- The moving half of a friction hinge, fixed into the end of a turned wooden handle.
- All distances run from the pivot down the handle's axis.
- Pivot pin: 6 mm.
- Cheeks: two steel rims press on this part's faces with 146 N, from 7.5 mm radius outward. They are 2 mm apart and reach 9.5 mm.
- Metal cap on the handle: closed end at 9.9 mm, with a slot 8.8 x 2.3 mm.
- Handle neck: starts at 10.3 mm, with a slit 1.9 mm wide and 6.5 mm deep. Behind it is a 4.4 mm bore, 30 mm deep from the neck's end.
- A 2 mm grooved pin crosses at 13.6 mm.
- Moment through the joint: 0.35 N m in the plane of the cheeks.
- Must turn smoothly for years with one greasing.
- 30,000 a year.

One flat stamping does the whole job, in 2 mm S235 to suit the gap between the cheeks. A phosphate coat holds the grease.

The disc is 18 mm across, so the cheeks' rims bear on it from 7.5 to 9 mm, and its pivot hole is 6.15 mm. A 10 mm neck runs down to square shoulders that rest on the cap at 9.9 mm and stop the part going deeper.

Below them a tang, 7.5 mm wide, passes the slot and wedges into the 1.9 mm slit, spreading the wood against the cap. It carries the 2 mm hole for the grooved pin.

A tail 4.2 mm wide and 22 mm long continues into the bore. Its diagonal is 4.65 mm, so its corners bite in the 4.4 mm hole, and its tapered tip starts it. Even if the tail took the whole moment, its stress would be 350 / (2 x 4.2²/6) = 60 MPa, far below yield.

The part in CadQuery (millimetres):

```python
"""Hinge leaf. The pivot is the origin. The shoulder seats on the ferrule."""

import cadquery as cq

NECK_W = 10
LEAF_T, LEAF_D, LEAF_R = 2, 18, 0.5
RIVET_D = 6
RIVET_PLAY = 0.15
FERRULE_T = 0.4
FERRULE_DROP = 9.9
TANG_W, TANG_L, TAIL_W, TAIL_L = 7.5, 6, 4.2, 22
STUD_D = 2
STUD_Z = 3.3
NECK_DROP = FERRULE_DROP + FERRULE_T

step = -NECK_DROP - TANG_L
side = [(NECK_W / 2, 0), (NECK_W / 2, -FERRULE_DROP), (TANG_W / 2, -FERRULE_DROP), (TANG_W / 2, step),
        (TAIL_W / 2, step), (TAIL_W / 2, step - TAIL_L + 3), (LEAF_T / 2, step - TAIL_L)]

# The corners at the shoulder and at the step are rounded
tang = (
    cq.Workplane("XY")
    .polyline([(-x, y) for x, y in side] + side[::-1])
    .close()
    .extrude(LEAF_T)
    .edges("|Z")
    .edges(cq.selectors.BoxSelector((-NECK_W, step - 1, -1), (NECK_W, -FERRULE_DROP + 1, LEAF_T + 1)))
    .fillet(LEAF_R)
)

leaf = (
    cq.Workplane("XY")
    .circle(LEAF_D / 2)
    .extrude(LEAF_T)
    .union(tang)
    .faces(">Z")
    .workplane(origin=(0, 0, 0))
    .hole(RIVET_D + RIVET_PLAY)
    .faces(">Z")
    .workplane(origin=(0, -NECK_DROP - STUD_Z, 0))
    .hole(STUD_D)
)

result = leaf
```
